A castor post, 20 mm thick, slides up and down inside a steel channel to set a broom's height. It needs a guide between the channel's two flanges.

Datum: upper face of the lower flange. The upper flange's underside is 88 mm above it. On the post's axis the lower flange has a 20.5 mm hole and the upper one an 11 mm hole. An M10 screw with a hand knob comes down through the upper hole, bears on the post's top and sets its height; a nut on the flange locks it. A side knob clamps the post through a threaded boss, 13.8 mm across, whose axis is 17 mm up.

The castor pushes up with as much as 900 N. There is room for 45 mm across. Slush gets in. 400 a year.

The height screw needs a thread that can't lift away when the castor pushes up. So I close the guide's top and tap M10 into it: the push then presses the cap against the upper flange, and the lock nut only holds it there.

That makes a turned part, in S235 because the boss is welded to it. It is 30 mm across and 87.4 mm long, 0.6 mm less than the gap, so it slips in. The 20.5 mm bore matches the hole below and leaves a wall of 4.7 mm. The cap is 12 mm thick at its edge; the drill's cone leaves almost 9 mm of thread, ample for 900 N.

A 14 mm cross hole, 16.4 mm from the lower end, takes the boss. So low down, the side knob still grips the post when it is let well out.

CAD program (CadQuery, mm):

```python
"""Post sleeve, about the post's axis. z = 0 is its lower end, 0.6 above the lower flange's upper face; x points to the side knob."""

from math import radians, tan
import cadquery as cq

PLATE_T = 4
CHANNEL_BOTTOM = 182
CHANNEL_TOP = 278
BOSS_HOLE = 14
REAR_POST_D = 20
SLEEVE_D = 30
SLEEVE_CAP = 12
LOCK_KNOB_Z = 203
SLEEVE_Z = CHANNEL_BOTTOM + PLATE_T + 0.6
SLEEVE_L = CHANNEL_TOP - PLATE_T - SLEEVE_Z

SLEEVE_BORE = REAR_POST_D + 0.5

bore, outside, floor = SLEEVE_BORE / 2, SLEEVE_D / 2, SLEEVE_L - SLEEVE_CAP
sleeve = (
    cq.Workplane("XZ")
    .polyline([(bore + 0.5, 0), (outside - 0.5, 0), (outside, 0.5), (outside, SLEEVE_L - 0.5), (outside - 0.5, SLEEVE_L), (5, SLEEVE_L),
               (5, floor + (bore - 5) / tan(radians(59))), (bore, floor), (bore, 0.5)])
    .close()
    .revolve(360, (0, 0, 0), (0, 1, 0))
)
knob_hole = (
    cq.Workplane("YZ", origin=(0, 0, LOCK_KNOB_Z - SLEEVE_Z))
    .circle(BOSS_HOLE / 2)
    .extrude(SLEEVE_D)
)

result = sleeve.cut(knob_hole)
```
